A laboratory trolley has round tube posts that end open at the top. Three of them need a permanent end piece, which people also grab to steer the trolley.

- Post: stainless tube, 25 mm outside, 22 mm bore, cut square. Its end face is the datum.
- The piece must close the bore, sit flush with the tube's outside at the joint and stay in without a visible fastener.
- A palm pushes on it sideways with up to 100 N; no edges or corners above the joint.
- Salty buffer and disinfectant get on it daily.
- Nothing stands within 50 mm above the post.
- 900 a year.

A palm wants a ball, and the joint wants a 25 mm shoulder, so the cap is a 34 mm sphere on a short neck of the tube's own diameter. The spigot is 22.05 mm, knurled and pressed 16 mm into the 22 mm bore; its first 1.5 mm tapers so that it starts straight.

Stainless steel 303 turns well, but the sulphur that makes it do so also lets salt pit it and spoils a fine polish. With buffer and disinfectant on it daily, a cap of 303 misses the brief, so the bar is 316L. That turns more slowly, but resists salt better and can be polished to match the post. At 900 a year I turn it from bar in two chuckings, which needs no forming tools and leaves no seam for buffer to creep into.

A 16 mm hole runs 37 mm up from the hidden end. It takes out 7.4 cm³, about 59 g a cap, and still leaves a 3 mm wall in the spigot and 13 mm of metal at the crown.

The model, in FreeCAD:

```python
"""Ball cap."""

import FreeCAD as App
import Part
from FreeCAD import Vector

POST_D = 25
POST_WALL = 1.5
SPIGOT_D = POST_D - 2 * POST_WALL + 0.05  # knurled, pressed into the posts
BALL_D, BALL_SPIGOT, BALL_HOLLOW, BALL_HOLLOW_DEEP = 34, 16, 16, 37


def half(*points):
    """The half section (radius, height) of a turned piece."""
    corners = [Vector(r, 0, z) for r, z in points]
    return Part.Face(Part.makePolygon(corners + corners[:1]))


def spigot(length):
    return [(0, -length), (SPIGOT_D / 2 - 1, -length), (SPIGOT_D / 2, 1.5 - length), (SPIGOT_D / 2, 0), (POST_D / 2, 0)]


# turned from 316L bar, not pressed in halves
section = half(*spigot(BALL_SPIGOT), (POST_D / 2, BALL_D / 2), (0, BALL_D / 2))
cap = section.revolve(Vector(0, 0, 0), Vector(0, 0, 1), 360)
cap = cap.fuse(Part.makeSphere(BALL_D / 2, Vector(0, 0, BALL_D / 2))).removeSplitter()
cap = cap.cut(Part.makeCylinder(BALL_HOLLOW / 2, BALL_HOLLOW_DEEP, Vector(0, 0, -BALL_SPIGOT)))

result = cap
Part.show(result)
```
